The backup battery of an outdoor station stands on a steel floor and must stay put, also when the station is carried tipped on its side.

1. Battery: 151 mm long, 98 wide, 95 high, 3.8 kg, plain case.
2. Datum is the middle of its underside. The floor has two holes for ST4.2 screws, 66 mm to either side across the width.
3. The terminals are on top, 58 mm toward one end and about 27 to either side. They must stay free.
4. A contractor changes the battery from above with a screwdriver.
5. Dry, inside a closed bay.
6. 4,000 a year.

Tipped over, the battery pulls with 3.8 × 9.8 = 37 N, which is little. What matters is that it can't slide in any direction and that two screws free it.

A strap 40 mm wide goes over the battery from side to side, with a foot at each end for its screw. It rests on the top at 95 mm and leaves 2.5 mm at each side for the case's tolerance. That holds it down and sideways, but not lengthwise. So a 24 mm wide finger runs out each way along the top and turns down 20 mm over the end, with 2 mm of play. It passes between the terminals with about 15 mm to each.

Everything comes from one cross-shaped blank of 2 mm galvanised sheet, lasered, with six bends. Inside a dry bay the zinc is finish enough.

The model, in build123d:

```python
"""Battery strap. Over the battery from side to side, with a finger down each end."""

import math
from build123d import *

CUT = Mode.SUBTRACT
CLEAR = {1.6: 1.8, 2: 2.2, 2.2: 2.5, 2.9: 3.2, 3: 3.4, 4: 4.5, 4.2: 4.6, 5: 5.5, 6: 6.6}
SHEET = 2
BATTERY = (151, 98, 95)
STRAP_SCREWS = [(0, -66), (0, 66)]


def level(z):
    return Plane.XY.offset(z)


def front(y):
    """Sketch plane with x and z as its axes; it looks toward -y."""
    return Plane.XZ.offset(-y)


def side(x):
    """Sketch plane with y and z as its axes; it looks toward +x."""
    return Plane.YZ.offset(x)


def outline(points, on=Plane.XY, r=0):
    """A polygon. A point's third number, or else r, rounds that corner."""
    with BuildSketch(on) as sketch:
        Polygon(*[p[:2] for p in points], align=None)
        for p in points:
            if radius := p[2] if len(p) > 2 else r:
                fillet(sketch.vertices().sort_by_distance((p[0], p[1], 0))[0], radius)
    return sketch.sketch


def discs(d, at=((0, 0),), on=Plane.XY):
    with BuildSketch(on) as sketch:
        with Locations(*at):
            Circle(d / 2)
    return sketch.sketch


def beside(points, gap, closed=False):
    """The line that runs gap to the left of these points, with its corner radii changed to suit."""
    out, count = [], len(points)
    for k, p in enumerate(points):
        here = Vector(*p[:2])
        a = (here - Vector(*points[k - 1][:2])).normalized() if k or closed else None
        b = (Vector(*points[(k + 1) % count][:2]) - here).normalized() if k < count - 1 or closed else a
        a = b if a is None else a
        q = here + Vector(-a.Y - b.Y, a.X + b.X) * (gap / (1 + a.dot(b)))
        out.append((q.X, q.Y, *(max(r - math.copysign(1, a.cross(b).Z) * gap, 0.3) for r in p[2:])))
    return out


def strip(points, t, on=Plane.XY, r=None):
    """Section of a sheet of thickness t, bent to an inside radius of r, or else t. It lies to the left of the points."""
    middle = [(*p, (r or t) + t / 2) if 0 < k < len(points) - 1 else p for k, p in enumerate(beside(points, t / 2))]
    return outline(beside(middle, -t / 2) + beside(middle, t / 2)[::-1], on)


def holes(d, at, on, depth):
    extrude(discs(d, at, on), depth, mode=CUT)


half, toe, wide, end, top = BATTERY[1] / 2 + 2.5, STRAP_SCREWS[1][1] + 9, 40, BATTERY[0] / 2 + 2, BATTERY[2]
with BuildPart() as strap:
    extrude(strip([(-toe, 0), (-half, 0), (-half, top), (half, top), (half, 0), (toe, 0)], SHEET, side(-wide / 2)), wide)
    extrude(strip([(-end, top - 20), (-end, top), (end, top), (end, top - 20)], SHEET, front(12)), 24)
    holes(CLEAR[4.2], STRAP_SCREWS, level(0), SHEET)

result = strap.part
```
